A bracket that hangs a small motor from four soft cushions, so that its shake stays off the casing.
- Datum: motor face, z 0, on the shaft axis; the motor hangs below.
- Motor: 29 mm diameter, flat to 13.5 mm radius, with a 10 mm centring boss and four M3 holes at x ±6.72, y ±6.72. Screw heads are 5.5 mm. Two of the screws hold the plate alone; the other two also hold a cover, which rests on the plate's top out to 14.2 mm radius.
- Cushions: at x ±34, y ±13. Each has a neck for a 9 mm hole and a groove 1.2 mm wide, with its lower face at z -14.6.
- The top passes up through a fixed round opening of 21.5 mm radius and must float at least 1 mm clear.
- Loads: 30 N pulled up along the shaft, 17 N pushed down, and vibration at 117 Hz.
- 20,000 a year, indoors, occasional damp.

The cushions' groove sets 1.2 mm sheet, and the two levels ask for a hat shape. Galvanised mild steel, stamped and bent in a progressive die, gives both in one piece at 20,000 a year.

The top is 20 mm wide and its legs reach x ±17.2, so its corners lie at 19.9 mm radius and float 1.6 mm clear. The legs' inner faces stand 1.5 mm off the motor. All four bends have a 1.2 mm inside radius, equal to the thickness.

The ears widen to 40 mm for the cushions, which leaves 2.5 mm of metal outside each 9 mm hole.

The weakest section lies across the 10.2 mm hole for the motor's boss and is 9.8 mm wide. Pulled up, the plate bends from the motor's edge, and that section bears at most 15 x 20.5 / (9.8 x 1.2² / 6) = 131 MPa. Pushed down, the motor hangs on its screws: at most 8.5 x 27.3 / 2.35 = 99 MPa. Such steel usually yields above 200.

The part in FreeCAD (millimetres):

```python
"""Motor plate. A hat of sheet; z = 0 is the face that the motor bears on."""

import math

import FreeCAD as App
import Part
from FreeCAD import Vector

WALL = 2.3
DISH_Z = 53
CLEAR_D = 3.3
MOTOR_Z = 60
MOTOR_BOSS_D = 10
MOTOR_HOLES = [(9.5 * math.cos(math.radians(a)), 9.5 * math.sin(math.radians(a))) for a in (45, 135, 225, 315)]  # two hold the plate, two the cover
PLATE_T, PLATE_W, PLATE_BEND_R, LEG_X = 1.2, 20, 1.2, 16
EAR_FROM, EAR_TO, EAR_W, EAR_R = 25, 41, 40, 3
MOUNT_X, MOUNT_Y = 34, 13
MOUNTS = [(x, y) for x in (-MOUNT_X, MOUNT_X) for y in (-MOUNT_Y, MOUNT_Y)]
GROMMET_NECK_D = 9
GROMMET_H = 10
SQUEEZE = 0.3
MOUNT_Z = DISH_Z - WALL - GROMMET_H + 2 * SQUEEZE
EAR_Z = MOUNT_Z - SQUEEZE + (GROMMET_H - PLATE_T) / 2


def outline(points):
    """A face through (u, v) or (u, v, corner radius)."""
    places = [Vector(p[0], p[1], 0) for p in points]
    bends = []
    for i, p in enumerate(points):
        corner = places[i]
        radius = p[2] if len(p) == 3 else 0
        back = (places[i - 1] - corner).normalize()
        ahead = (places[(i + 1) % len(places)] - corner).normalize()
        middle = corner + (back + ahead) * (radius * (1 - math.sqrt(0.5)))
        bends.append((radius, corner + back * radius, middle, corner + ahead * radius))
    edges = []
    for (radius, start, middle, end), following in zip(bends, bends[1:] + bends[:1]):
        if radius:
            edges.append(Part.Arc(start, middle, end).toShape())
        edges.append(Part.LineSegment(end, following[1]).toShape())
    return Part.Face(Part.Wire(edges))


def mirrored(half):
    """The corners of a symmetric outline, from its right half."""
    return half + [(-p[0], *p[1:]) for p in reversed(half)]


def hole(x, y, radius):
    return Part.makeCylinder(radius, 60, Vector(x, y, -30))


t, r, ear = PLATE_T, PLATE_BEND_R, EAR_Z - MOTOR_Z
corners = [(EAR_FROM, PLATE_W / 2, 1.5), (EAR_FROM, EAR_W / 2, EAR_R), (EAR_TO, EAR_W / 2, EAR_R)]

profile = outline(mirrored([(LEG_X, 0, r), (LEG_X, ear, r + t), (EAR_TO, ear), (EAR_TO, ear + t), (LEG_X + t, ear + t, r), (LEG_X + t, t, r + t)]))
profile = profile.rotated(Vector(0, 0, 0), Vector(1, 0, 0), 90)
sheet = profile.translated(Vector(0, -EAR_W / 2, 0)).extrude(Vector(0, EAR_W, 0))

plan = outline(mirrored(corners + [(x, -y, radius) for x, y, radius in reversed(corners)]))
plate = sheet.common(plan.translated(Vector(0, 0, -30)).extrude(Vector(0, 0, 60)))

holes = [hole(0, 0, MOTOR_BOSS_D / 2 + 0.1)]
holes += [hole(x, y, CLEAR_D / 2) for x, y in MOTOR_HOLES]
holes += [hole(x, y, GROMMET_NECK_D / 2) for x, y in MOUNTS]
plate = plate.cut(holes).removeSplitter()

result = plate
Part.show(result)
```
